- Drives, or on the other side just carries, the toothed track of a pool robot. One part must serve both places: 40,000 a year.
- Datum: the chassis's side wall, x = 0, outward positive.
- It turns on a fixed tube, 30 mm across outside and 24 mm inside, which ends at x = 18.
- On the driven side a hexagon pin, 16 mm across flats, comes through the tube to x = 20. It can slide 0.5 mm inward on its shaft.
- A fixed ring, 20 to 23.6 mm across, keeps it on at x = 23.5.
- Track: 20 mm wide from x = 2, 3 mm thick, pitch 13 mm in the middle of its thickness. Its teeth are 3.2 mm high, 5 mm wide at the root and 3.4 mm at the tip.
- One turn must move the track 182 mm.
- Torque 2.9 N m, 6 N m at stall; 74 rpm, reversing.
- Runs in pool water without grease.

182 mm a turn at 13 mm pitch means 14 teeth and a pitch radius of 29 mm. Stall then pulls 6 / 0.029 = 207 N.

The bearing tube is also the way in for the drive pin, so the pulley straddles it. An outer sleeve runs on the tube, and a hub with a hexagon socket reaches inside it. Over about 16 mm of tube the stall load is 207 / (30 x 16) = 0.43 MPa, easy for acetal running wet. On the idle side the socket stays empty.

All hollows open toward the chassis, so one core forms them and no slide is needed. They leave a 2.8 mm web at the outer face, which closes the socket. Fingers of the core reach into each tooth, so that no thick lumps sink and spoil the pitch.

The grooves are wider than the track's teeth, to let them in freely. The pulley is 22.5 mm wide, which leaves 1 mm of end play. The socket has a chamfered mouth to find the pin.

The model, in build123d:

```python
"""Pulley. Z runs outward along the brief's x, and the chassis's side wall (x = 0) is at Z = 180."""

import math
from build123d import *

wall = 2.8
draft = 0.5
track_x, track_w, track_pitch, track_t = 182, 20, 13, 3
tooth_root, tooth_tip, tooth_h, tooth_play = 5, 3.4, 3.2, 0.4
pulley_teeth = 14
rim_t = 2
support_d = 30
drive_af = 16


def polar(r, angle):
    return r * math.cos(math.radians(angle)), r * math.sin(math.radians(angle))


def slope(angle):
    return math.tan(math.radians(angle))


def peg(d, root, tip, taper=draft):
    """A round boss or core pin along Z, d across at its tip and wider at its root."""
    base = Plane((0, 0, root), x_dir=(1, 0, 0), z_dir=(0, 0, tip - root))
    if not taper:
        return Solid.make_cylinder(d / 2, abs(tip - root), base)
    return Solid.make_cone(d / 2 + abs(tip - root) * slope(taper), d / 2, abs(tip - root), base)


def tapered(corners, root, tip):
    """A polygon at root, drawn along Z to tip with draft."""
    return Solid.extrude_taper(Face(Wire.make_polygon([(x, y, root) for x, y in corners])), (0, 0, tip - root), draft)


def put(shape, spots=((0, 0),), plane=Plane.XY):
    """Adds a feature at each spot of a plane."""
    add([plane.location * Pos(*spot) * shape for spot in spots])


def cut(shape, spots=((0, 0),), plane=Plane.XY):
    """Takes a feature away at each spot of a plane."""
    add([plane.location * Pos(*spot) * shape for spot in spots], mode=Mode.SUBTRACT)


def turned(profile, angle=360):
    """A solid of revolution about Z from (r, z) corners."""
    return Solid.revolve(Face(Wire.make_polygon([(r, 0, z) for r, z in profile])), angle, Axis.Z)


def toothed(teeth, start, end):
    """The rim of a wheel for the track, with a groove on its X axis."""
    r, lean = teeth * track_pitch / (2 * math.pi) - track_t / 2, (end - start) * slope(draft)
    a, b, deep = tooth_root / 2 + tooth_play + 0.3 + lean, tooth_tip / 2 + tooth_play + lean, tooth_h + tooth_play
    groove = tapered([(r - deep - lean, -b), (r + 0.8, -a), (r + 0.8, a), (r - deep - lean, b)], end + 1, start)
    return peg(2 * (r - lean), start, end) - [Rot(0, 0, 360 * k / teeth) * groove for k in range(teeth)]


def tooth_cores(teeth, hub_r, mouth, floor):
    """The hollow between a wheel's hub and its rim, which reaches into each tooth."""
    r = teeth * track_pitch / (2 * math.pi) - track_t / 2
    inner = r - tooth_h - tooth_play - rim_t
    finger = tapered([(inner - 1, -1.2), (r - rim_t, -1.1), (r - rim_t, 1.1), (inner - 1, 1.2)], mouth, floor)
    lean = abs(floor - mouth) * slope(1)
    ring = turned([(hub_r, mouth), (inner, mouth), (inner - lean, floor), (hub_r + lean, floor)])
    return ring + [Rot(0, 0, 360 * (k + 0.5) / teeth) * finger for k in range(teeth)]


def hexagon_corners(af):
    return [polar(af / math.sqrt(3), 60 * k) for k in range(6)]


start, end, bore = track_x - 1.5, track_x + track_w + 1, support_d / 2 + 0.15
floor, lean = end - wall, (end - wall - start + 1) * slope(draft)
with BuildPart() as pulley:
    put(toothed(pulley_teeth, start, end))
    cut(tooth_cores(pulley_teeth, bore + 2.6, start - 1, floor))
    cut(turned([(drive_af / 2 + 3.4, start - 1), (bore + 0.8, start - 1), (bore + 0.8, start), (bore + lean, start + 1), (bore - 0.02, floor),
                (drive_af / 2 + 3.7, floor)]))
    cut(tapered(hexagon_corners(drive_af + 0.2 + 2 * lean), start - 1, floor))
    cut(peg(drive_af, start - 1, start + 1.5, 45))

result = pulley.part
```
